A pair of tapered roller bearings holds the foot of a ball screw in a steel housing. Something must press the upper bearing's outer ring down and set the preload finely. A set screw in the housing then locks it.

Heights from that outer ring's upper face:
- Outer ring: 110 mm outside, 83 mm inside at this face.
- Housing: M115 × 2 thread from 4.75 to 17.75 mm; below it a 116 mm relief, into which grease is pumped at 1.75 mm.
- The 63 mm screw turns through the middle.
- A tube's spigot comes down to 18.75 mm afterwards; until then the top is open for a spanner.
- When the leg pulls, the outer ring pushes up with 80 kN.
- Grease must reach the bearings and stay there; worn-off debris from above must not.
- Yearly need: 12.

Preload that can be set finely suggests a threaded ring. It is turned from C45, with thread, nose and lip in one chucking, so the nose presses squarely on the bearing.

The 109 mm nose, bored to 90 mm, touches only the outer ring. Inside its chamfers that is a face of 92 to 106 mm, and 80 kN gives 37 MPa. The thread is 11.5 mm long. Counting about 10 mm of it, half as steel, it shears at 80,000 / (π × 113 × 5) = 45 MPa.

The ring is 17.5 mm high and stays 1.25 mm below the tube's spigot. At the top a lip closes to 64 mm, 0.5 mm off the screw, to hold grease in and debris out.

Four 3 mm holes through the nose let grease in from the housing's relief. Four 6 mm holes in the top, on a 101 mm circle, take a face spanner.

The model, in CadQuery:

```python
"""Clamp ring."""

import cadquery as cq

LEAD_IN = 1
SCREW_D = 63
THRUST_D = 110
RING_THREAD = 115
RING_NOSE, RING_L = 6, 17.5
RING_EDGE = 1.5
RING_BORE_D, RING_BORE_L = 90, 12
GREASE_HOLE_D = 3
GREASE_HOLE_L = 13
GREASE_HOLE_ANGLES = (45, 135, 225, 315)
RING_PINS, PIN_HOLE = 101, (6, 7)  # holes for a face spanner: circle; diameter and depth

nose_r = (THRUST_D - 1) / 2
thread_r = RING_THREAD / 2
bore_r = RING_BORE_D / 2
lip_r = (SCREW_D + 1) / 2

# it sets the preload; its lip keeps grease in and debris out
profile = [
    # outside, upward
    (nose_r - RING_EDGE, 0),
    (nose_r, RING_EDGE),
    (nose_r, RING_NOSE),
    (thread_r - RING_EDGE, RING_NOSE),
    (thread_r, RING_NOSE + RING_EDGE),
    (thread_r, RING_L - RING_EDGE),
    (thread_r - RING_EDGE, RING_L),
    # bore, downward
    (lip_r + LEAD_IN, RING_L),
    (lip_r, RING_L - LEAD_IN),
    (lip_r, RING_BORE_L + LEAD_IN),
    (lip_r + LEAD_IN, RING_BORE_L),
    (bore_r, RING_BORE_L),
    (bore_r, LEAD_IN),
    (bore_r + LEAD_IN, 0),
]

ring = cq.Workplane("XZ").polyline(profile).close().revolve(360, (0, 0, 0), (0, 1, 0))

pin_d, pin_depth = PIN_HOLE
pin_holes = (
    cq.Workplane("XY", origin=(0, 0, RING_L))
    .polarArray(RING_PINS / 2, 0, 360, 4)
    .circle(pin_d / 2)
    .extrude(-pin_depth)
)
ring = ring.cut(pin_holes)

grease_hole = (
    cq.Workplane("YZ", origin=(THRUST_D / 2, 0, RING_NOSE / 2))
    .circle(GREASE_HOLE_D / 2)
    .extrude(-GREASE_HOLE_L)
)
for angle in GREASE_HOLE_ANGLES:
    ring = ring.cut(grease_hole.rotate((0, 0, 0), (0, 0, 1), angle))

result = ring
```
